This is the front face of a hollow upright wall in a tabletop game. It carries a small servo that swings an arm.

Datum: the middle of the bottom edge, which rests on the base; x to the right, heights upward.
- Base: 127 mm wide and 2 mm thick, with a slot 12.3 x 2.3 mm under the datum.
- Two upright ribs, 2 mm thick and 52 mm high, at x ±43. The panel comes down over them from above.
- Edge sticks: a wooden stick, 1.6 mm thick, closes each side of the wall up to height 149.
- Servo: case 22.6 mm high and 11.8 mm wide, centred at x 23, height 94.6. It goes in from the front with its flat lead, about 1.1 mm thick, along one end. Its ears lie on the front, with 2 mm screws 27.8 mm apart, one above the other. A separate plastic piece behind takes the threads.
- Four 1.4 mm wires pass through near x 6.5, height 94.5.
- The wall must hide wiring up to height 177; limit 190.
- One piece, indoors.

A flat face with several openings suits laser-cut card, 2 mm thick. It measures 127 x 178 mm: the base's width, and just high enough to hide the wiring.

The servo opening is 12.3 x 23.8 mm. The 0.5 mm of side play keeps the case straight; the 1.2 mm at the ends lets the lead pass with it. The ear holes are 2.2 mm, which leaves only 0.9 mm of card between hole and opening. The card is therefore only clamped, and the threads are in the piece behind.

A slot 5 x 10.5 mm with rounded corners takes the four wires two by two. It leaves nearly 8 mm of card beside the servo.

Two slits, 2.3 mm wide and 52.3 mm high, straddle the ribs, with 0.5 mm chamfers at their mouths so that the panel finds them. A tab 12 mm wide and 2 mm deep places it on the base.

The model, in CadQuery:

```python
"""Front panel. It lies on its back: heights run along y from the bottom edge, and the front face is up, at z = 2."""

import cadquery as cq

card = 2
flute_pitch, flute_crown, flute_depth, liner = 3, 0.3, 0.25, 0.25  # flutes are drawn only as shallow mouths in the open cut edges
card_width, card_length = 127, 178
slot_play, lead_in = 0.3, 0.5
wall_side = card_width / 2
gusset_x, gusset_height = 43, 52
tab_length = 12
wire_slot_x, wire_slot_z, wire_slot_size = 6.5, 96.5, (5, 10.5)
wide_length = 150
axis_x, axis_z = 23, 102
servo_length = 22.6
servo_width = 11.8
servo_offset = 5.4
servo_middle_z = axis_z - servo_offset
servo_play, servo_end_play = 0.5, 1.2  # the case slides straight through panel and clamp, with its lead laid flat on its end
ear_pitch = 27.8
ear_hole = 2.2
FROM_EDGE = (True, False, False)


def flute_mouths(x, start, end):
    """The open flutes in a straight cut edge: arches that stand on either liner in turn."""
    count, high = int(2 * (end - start) / flute_pitch) - 2, card / 2 - liner
    foot = flute_pitch / 2 - liner
    arch = (
        cq.Sketch()
        .polygon([(-foot, -high), (foot, -high), (0, high), (-foot, -high)])
        .vertices(">Y")
        .fillet(flute_crown)
        .reset()
    )
    places = [
        cq.Location(cq.Vector((k - (count - 1) / 2) * flute_pitch / 2, 0, 0), cq.Vector(0, 0, 1), 180 * (k % 2))
        for k in range(count)
    ]
    return (
        cq.Workplane("YZ", origin=(x - flute_depth, (start + end) / 2, card / 2))
        .placeSketch(*[arch.moved(place) for place in places])
        .extrude(2 * flute_depth)
    )


def panel_outline():
    """A wall card with the two slits that straddle the gussets, and the tab that places it on the base."""
    slits = (
        cq.Workplane("XY")
        .pushPoints([(-gusset_x, 0), (gusset_x, 0)])
        .box(card + slot_play, gusset_height + slot_play, card, centered=FROM_EDGE)
    )
    tab = (
        cq.Workplane("XY", origin=(0, -card, 0))
        .box(tab_length, card, card, centered=FROM_EDGE)
        .edges("|Z")
        .edges("<Y")
        .chamfer(lead_in)
    )
    return (
        cq.Workplane("XY")
        .box(card_width, card_length, card, centered=FROM_EDGE)
        .cut(slits)
        .edges("|Z")
        .edges("<Y")
        .edges("not(<X or >X)")
        .chamfer(lead_in)
        .union(tab)
    )


def panel_blank():
    """The flutes run across the wall, and lie open above the edge sticks."""
    blank = panel_outline()
    for x in (-wall_side, wall_side):
        blank = blank.cut(flute_mouths(x, wide_length, card_length))
    return blank


slot_width, slot_height = wire_slot_size
slot_bottom = wire_slot_z - card - slot_height / 2

servo_window = cq.Workplane("XY", origin=(axis_x, servo_middle_z - card, 0)).box(
    servo_width + servo_play, servo_length + servo_end_play, card, centered=(True, True, False)
)
ear_holes = (
    cq.Workplane("XY", origin=(axis_x, servo_middle_z - card, 0))
    .pushPoints([(0, -ear_pitch / 2), (0, ear_pitch / 2)])
    .circle(ear_hole / 2)
    .extrude(card)
)
wire_slot = (
    cq.Workplane("XY", origin=(wire_slot_x, wire_slot_z - card, 0))
    .box(slot_width, slot_height, card, centered=(True, True, False))
    .edges("|Z")
    .fillet(1)
)

panel = panel_blank().cut(servo_window).cut(ear_holes).cut(wire_slot)
for x in (wire_slot_x - slot_width / 2, wire_slot_x + slot_width / 2):
    panel = panel.cut(flute_mouths(x, slot_bottom, slot_bottom + slot_height))

result = panel
```
